In a rice machine the upper roller hangs in a swinging carrier. This part sits on the carrier and lets a turning eccentric raise or lower it.

Datum: x from the centre, y from the front, z from the bench, at one setting between the two ends.

- Carrier's top: z = 286, with M4 threads at x = ±22, y = 71 and 89. It pivots about (y 143.4, z 232.1), from 3.2° down to 7.1° up.
- Eccentric: 24 mm diameter, 24 mm wide, centred on x = 0. It turns about (90, 316) with a throw of 5 mm; its centre stands at (94.5, 313.8) in this setting, near the bottom and top at the ends.
- The shaft's support stands at x = -13.5 and beyond, from z = 304 up. A deck lies at z = 348.
- Load: 15 N of weight down, up to 200 N up from jammed rice.
- Wet, washed, no grease.
- Quantity: 300 yearly.

The eccentric must slide without grease, so the block is acetal, milled in three set-ups.

A 20 mm wide upright carries a slot 24.1 mm high, which gives the eccentric 0.1 mm of play. The slot is open at the rear, because the eccentric also moves back and forth as the carrier swings. Its front end at y = 65.5 leaves 2.4 mm at the highest setting.

Jammed rice pushes the lower side of the slot against the eccentric, and there the block is nearly 16 mm deep. The upper limb only carries the 15 N of weight. Its weakest section is the wall in front of the slot: 15 x 32 = 480 N mm on 20 x 5.5 mm is 5 MPa.

A flange 56 x 48 x 5 mm spreads four M4 bolts. The upright ends at x = -10, 3.5 mm from the shaft's support, and at z = 334, which still clears the deck when raised.

CAD program (FreeCAD, mm):

```python
"""Lift block."""

import math
import FreeCAD as App
import Part
from FreeCAD import Vector


def polar(centre, radius, angle):
    return (centre[0] + radius * math.cos(math.radians(angle)), centre[1] + radius * math.sin(math.radians(angle)))


def grid(us, vs):
    return [(u, v) for u in us for v in vs]


CLEAR = {3: 3.4, 4: 4.5, 5: 5.5, 6: 6.6}
CARRIER_Z = 286
THICKNESS = (90, 316)
THROW = 5
ECCENTRIC_D = 24
ECCENTRIC_WAY = -26
FORK_W = 20
BLOCK_FLANGE = 5
BLOCK_BOLTS = grid((-22, 22), (71, 89))


def panel(corner, size, axis, r):
    """A box with its edges along the axis rounded."""
    box = Part.makeBox(*size, corner)
    return box.makeFillet(r, [e for e in box.Edges if abs(e.Curve.Direction.dot(axis)) > 0.99])


def drill(shape, points, z, d, depth):
    return shape.cut([Part.makeCylinder(d / 2, depth, Vector(x, y, z)) for x, y in points])


def fork():
    mid = polar(THICKNESS, THROW, ECCENTRIC_WAY)[1]
    return panel(
        Vector(-FORK_W / 2, 65.5, mid - ECCENTRIC_D / 2 - 0.05),
        (FORK_W, 120 - 65.5, ECCENTRIC_D + 0.1),
        Vector(1, 0, 0),
        6,
    )


block = panel(Vector(-28, 60, CARRIER_Z), (56, 48, BLOCK_FLANGE), Vector(0, 0, 1), 3)
block = block.fuse(panel(Vector(-FORK_W / 2, 60, CARRIER_Z), (FORK_W, 48, 48), Vector(0, 0, 1), 3)).removeSplitter()
block = block.cut(fork())  # the eccentric turns in it
block = drill(block, BLOCK_BOLTS, CARRIER_Z, CLEAR[4], BLOCK_FLANGE)

result = block.removeSplitter()
Part.show(result)
```
